- A wall round the underside of a scrubber's brush deck, to which a rubber splash skirt is screwed. One per robot, 1,000 robots a year.
- Datum: middle of the deck, on the underside of its steel plate; x forward, y left, mm.
- The deck plate's edge runs 122 mm from a line between (0, -113) and (0, 113). The skirt's inner face follows the same outline.
- Two brush discs, 224 mm in diameter, turn about (0, ±113). Their tops lie 24 mm below the datum.
- Fourteen M4 skirt screws enter from outside, 12 mm below the datum: at y ±20 and ±95 on both straights, and at 45°, 90° and 135° round each end.
- Dirty water and detergent inside; knocks from kerbs outside.

A strip on edge is enough: it stiffens the deck plate and gives the skirt a firm face. I take 3.04 mm S235, laser cut with its holes, tapped for M4 and rolled to the long oval. The thread is about four turns deep, which suits screws that only clamp rubber.

The strip is 24 mm high. It ends level with the tops of the brush discs, and its screws sit in the middle, 12 mm from either edge. The outer face lies flush with the deck plate at 122 mm, so the skirt runs past both without a step. The inner face then stands 7 mm outside the discs.

The ends meet at the middle of the rear straight with a 1 mm gap, which is welded shut. No screw lies nearer to that seam than 20 mm. The rim is welded under the deck plate and powder coated with it.

CAD program (build123d, mm):

```python
"""Deck rim. Here z = 0 is the floor under the working brushes, 70 below the datum; x and y are the datum's."""

from build123d import *

SHEET = 3.04
BRUSH_Y = 113
PLATE_Z = 70
PLATE_R = 122
RIM_LOW = 46
SKIRT_SCREW_Z = (RIM_LOW + PLATE_Z) / 2
SKIRT_SCREWS = [(y, angle) for y in (20, 95) for angle in (0, 180)] + [(BRUSH_Y, angle) for angle in (45, 90, 135)]
DOWN = (Align.CENTER, Align.CENTER, Align.MAX)
FAR = 1200
X = Vector(1, 0, 0)
Z = Vector(0, 0, 1)


def level(z):
    return Plane.XY.offset(z)


def drill(places, diameter, depth, above=0.0):
    """Holes in the part being built: from each place down its own z."""
    with Locations(*[place * Pos(0, 0, above) for place in places]):
        Cylinder(diameter / 2, depth + above, align=DOWN, mode=Mode.SUBTRACT)


def deck_hoop(radius, thickness, low, high):
    """A strip rolled round both brushes, with its ends at the middle of the rear."""
    with BuildPart() as hoop:
        with BuildSketch(level(low)):
            SlotCenterToCenter(2 * BRUSH_Y, 2 * (radius + thickness), rotation=90)
            SlotCenterToCenter(2 * BRUSH_Y, 2 * radius, rotation=90, mode=Mode.SUBTRACT)
            Rectangle(FAR, 1, align=(Align.MAX, Align.CENTER), mode=Mode.SUBTRACT)
        extrude(amount=high - low)
    return hoop.part


def hoop_places(spots, radius, z=SKIRT_SCREW_Z):
    """Round the deck, on its right half and then on its left, looking outward; own x rises."""
    outs = [(y, X.rotate(Axis.Z, angle)) for y, angle in spots]
    return [Rot(0, 0, turn_by) * Plane(Vector(0, y, z) + out * radius, Z, out).location for turn_by in (180, 0) for y, out in outs]


with BuildPart() as rim:
    add(deck_hoop(PLATE_R - SHEET, SHEET, RIM_LOW, PLATE_Z))
    drill(hoop_places(SKIRT_SCREWS, PLATE_R), 4, SHEET + 0.5, 0.5)

result = rim.part
```
